An operator steers a light desktop arm by its grip, and the arm's servos only read the angles. This is its link from shoulder to elbow.

Datum: shoulder axis along Y, Z up the link, X forward.

- Shoulder: horn and idler faces at y = ±14.5, 16 mm across, four 1.6 mm holes on a 12 mm circle, screws 3 mm deep at most. The link goes on from above.
- Between them lies the shoulder servo's case, at x = -24.5 to 9.5, y = ±11.5, z = -10 to 10 when the link is upright. Its cradle is 28.4 mm wide, and rises to z = -4.3 ahead of x = 7.6 and behind x = -19. The link swings over both, from 40° back to 135° forward.
- Elbow servo: axis parallel at x = 15, z = 99. The case spans x = -9.5 to 24.5, y = ±11.5, z = 89 to 109. Holes for 2 mm screws at x = -7.5, z = 91 and 107, both sides.
- The next link's cheeks pass just outside y = ±14.5 near the elbow. It swings from 78° below square to 100° above it.
- A 5 N sideways push at the grip bends the link sideways with 1.6 N m when the arm is straight, and twists it with 1.1 N m when the elbow is square. Fore-and-aft bending is 0.3 N m.
- Indoor use. Make 1,500 a year.

Sideways bending is the largest load, but at the 22 mm waist the back alone takes it at 1600 / (3.2 × 22² / 6) = 6 MPa. Twist governs, because an open channel is weak in it. A closed tube would resist it better, but its core, only 5 mm thick at the waist and 54 mm long, would need a slide of its own, drawn down through the fork. So I keep the channel, cored from the front, and cross its pocket with diagonal ribs at ±45°, 1.8 mm thick at the crest and 2 mm at the root.

Without the ribs, a back of 3.2 mm and rims of 3 mm at the 22 mm waist already hold the shear near 9 MPa. The ribs are there for stiffness, which the operator feels.

The fork is 36 mm across outside. Its cheeks have draft inside, which leaves them 3.3 to 3.4 mm thick at the screws, so 6 mm screws that pull them against horn and idler enter by 2.6 to 2.7 mm. In a fork 35 mm across they would enter by up to 3.2 mm, 0.2 mm too deep. Arcs inside the cheeks, behind the rims and above them, centre the link when it is pressed down and forward.

The seat takes 9 mm of the elbow servo's tail. It is 28.4 mm wide, and its screw heads are sunk to stay inside the next link's cheeks. The material is PC-ABS.

The model, in CadQuery:

```python
"""Leader arm."""

import math
import cadquery as cq

LEADER_L = 99
ELBOW_OFF = 15
RIB, DRAFT, FINE_DRAFT = 1.6, 1, 0.6
SLIP, NIP = 0.1, 0.05  # play a side round a servo, and where its screws draw walls or cheeks in
LEAD_IN = 0.4
CLEAR_2 = 2.2
SUNK_D, SUNK_H = 4, 1.2  # counterbore of the screws that hold a servo's tail
REST_H = 1.2  # arcs inside a fork's cheeks: they end its way in, and centre it on the rims of horn and idler
TAIL = 24.5
HALF = 10
FACE = 11.5
HORN = 14.5
HORN_D = 16
CIRCLE = 12
TAIL_HOLES = [(-22.5, -8), (-22.5, 8)]
SEAT_HALF, SEAT_FRONT, SEAT_REAR, SEAT_RIM = 14.2, -0.5, -11.8, 11.4
CHEEK_HALF, CHEEK_R = 18, 8.5  # so wide that 6 mm screws enter horn and idler by 2.7 at most
ARCH_TOP, ARCH_R = 29.5, 4
WEB, RIM = 3.2, 3
FRONT = [(CHEEK_HALF, 33, 18), (11, 49, 22), (11, 62, 50), (SEAT_HALF, 77, 50)]
SIDE = [(5, 28, 100), (0.8, 50, 60), (SEAT_FRONT, 86, 100)]
BACK = [(SEAT_REAR, 80, 300), (-10, 36, 300)]
POCKET, POCKET_R = (32.2, 86), 0.7
RIBS = [(0, z, a) for z in (41, 59, 77) for a in (45, -45)]  # crossed ribs against twist
FAR = 60


def lean(depth, angle=DRAFT):
    return depth * math.tan(math.radians(angle))


def fillet_corners(wire, corners):
    """The face in a wire, with each corner (u, v, radius) rounded."""
    face = cq.Face.makeFromWires(wire)
    for u, v, radius in (c for c in corners if len(c) == 3):
        corner = min(face.Vertices(), key=lambda p: math.hypot(p.X - u, p.Y - v))
        face = face.fillet2D(radius, [corner])
    return face


def outline(*corners):
    """A face through corners (u, v) or (u, v, radius)."""
    return fillet_corners(cq.Wire.makePolygon([(c[0], c[1], 0) for c in corners], close=True), corners)


def panel(u0, u1, v0, v1):
    return outline((u0, v0), (u1, v0), (u1, v1), (u0, v1))


def about_v(*half):
    """These corners, and their mirror images about the v axis."""
    return [*half, *[(-u, v, *r) for u, v, *r in reversed(half)]]


def inset(distance, corners):
    """Counterclockwise corners moved inward, with their radii to suit."""
    moved = []
    for a, b, c in zip(corners[-1:] + corners[:-1], corners, corners[1:] + corners[:1]):
        before = math.atan2(b[1] - a[1], b[0] - a[0])
        after = math.atan2(c[1] - b[1], c[0] - b[0])
        turn = math.remainder(after - before, 2 * math.pi)
        angle, step = before + turn / 2 + math.pi / 2, distance / math.cos(turn / 2)
        radius = [r - math.copysign(distance, turn) for r in b[2:]]
        moved.append((b[0] + step * math.cos(angle), b[1] + step * math.sin(angle), *radius))
    return moved


def cheek(radius, *corners):
    """A round end about the origin, joined to an outline."""
    points = [cq.Vector(c[0], c[1], 0) for c in corners]
    end = cq.Edge.makeThreePointArc(points[-1], cq.Vector(0, -radius, 0), points[0])
    return fillet_corners(cq.Wire.assembleEdges([*cq.Wire.makePolygon(points).Edges(), end]), corners)


def tangent(radius, point, side):
    """Where a line from the point touches the circle about the origin."""
    angle = math.atan2(point[1], point[0]) + side * math.acos(radius / math.hypot(*point[:2]))
    return radius * math.cos(angle), radius * math.sin(angle)


def from_front(x):
    """Sketch plane (-y, z) at x; it faces -X."""
    return cq.Plane(origin=(x, 0, 0), xDir=(0, -1, 0), normal=(-1, 0, 0))


def prism(plane, face, depth, taper=0, both=False):
    """The face, laid on the plane and extruded."""
    return cq.Workplane(plane).add(face.moved(plane.location)).extrude(depth, both=both, taper=taper)


# An upper arm: a fork over the shoulder servo, a waisted column cored from the front, and a seat for the elbow servo's tail.
top, foot, reach = LEADER_L + SEAT_RIM, -CHEEK_R - 1, CHEEK_R + 2
half = HORN + NIP + lean(reach + HORN_D / 2, FINE_DRAFT)

front = about_v((CHEEK_HALF, foot), *FRONT, (SEAT_HALF, top + 1))
profile = cheek(
    CHEEK_R,
    tangent(CHEEK_R, SIDE[0], -1),
    *SIDE,
    (SEAT_FRONT, top - lean(-SEAT_REAR), 0.8),
    (SEAT_REAR, top, 0.8),
    *BACK,
    tangent(CHEEK_R, BACK[-1], 1),
)
side_body = prism(cq.Plane.named("XZ"), profile, FAR, both=True)
arm = side_body.intersect(prism(cq.Plane.named("YZ"), outline(*front), FAR, both=True))

# behind the horn and above it, where they clear the cradle
ahead, low, high = -4.3, 2, 9
rests = (
    cq.Workplane("XZ")
    .polyline([(ahead, low), (ahead, high), (-reach, high + lean(reach)), (-reach, low - lean(reach))])
    .close()
    .extrude(half, both=True)
    .cut(cq.Workplane("XZ").circle(HORN_D / 2 + NIP).extrude(FAR, both=True))
    .cut(prism(from_front(0), panel(REST_H - HORN, HORN - REST_H, foot, top), reach + 1, FINE_DRAFT))
)

arch = about_v((half + 2 * LEAD_IN, foot), (half, foot + 2), (half, ARCH_TOP + lean(reach, FINE_DRAFT), ARCH_R))
window = prism(from_front(reach), outline(*arch), 2 * reach, FINE_DRAFT).cut(rests)
arm = arm.cut(window)

# the pockets between the ribs, drawn smaller by their corner radius and then grown by it
inside = outline(*inset(RIM - lean(reach, FINE_DRAFT) + POCKET_R, front))
ribs = [
    panel(-FAR / 2, FAR / 2, -RIB / 2 - POCKET_R, RIB / 2 + POCKET_R).moved(
        cq.Location(cq.Vector(y, z, 0), cq.Vector(0, 0, 1), angle)
    )
    for y, z, angle in RIBS
]
cells = inside.intersect(panel(-FAR, FAR, POCKET[0] + POCKET_R, POCKET[1] - POCKET_R)).cut(*ribs).clean()
core = side_body.translate((WEB, 0, 0))  # their floor follows the back
for cell in cells.Faces():
    rounded = cq.Face.makeFromWires(cell.outerWire().offset2D(POCKET_R, "arc")[0])
    pocket = prism(from_front(reach), rounded, reach - SEAT_REAR - WEB, FINE_DRAFT)
    arm = arm.cut(pocket.intersect(core))

# a servo's seat, of these sizes at its floor, with draft and a lead-in
depth = TAIL - ELBOW_OFF + SEAT_FRONT + SLIP
draft = lean(depth, FINE_DRAFT)
for grow, deep, angle in ((draft, depth, FINE_DRAFT), (draft + LEAD_IN, LEAD_IN + 0.1, 45)):
    mouth = panel(-FACE - NIP - grow, FACE + NIP + grow, LEADER_L - HALF - SLIP - grow, top + 5 + grow)
    arm = arm.cut(prism(from_front(SEAT_FRONT), mouth, deep, angle))

# the counterbored cross holes for a servo's tail, from both flanks
for s in (1, -1):
    flank = cq.Plane(origin=(0, s * SEAT_HALF, 0), xDir=(-s, 0, 0), normal=(0, s, 0))
    arm = (
        arm.copyWorkplane(cq.Workplane(flank))
        .pushPoints([(-s * (ELBOW_OFF + x), LEADER_L + y) for x, y in TAIL_HOLES])
        .cboreHole(CLEAR_2, SUNK_D, SUNK_H, SEAT_HALF - FACE + 0.5)
    )

# the four screws of a horn
arm = arm.cut(cq.Workplane("XZ").polarArray(CIRCLE / 2, 0, 360, 4).circle(CLEAR_2 / 2).extrude(FAR / 2, both=True))

result = arm
```
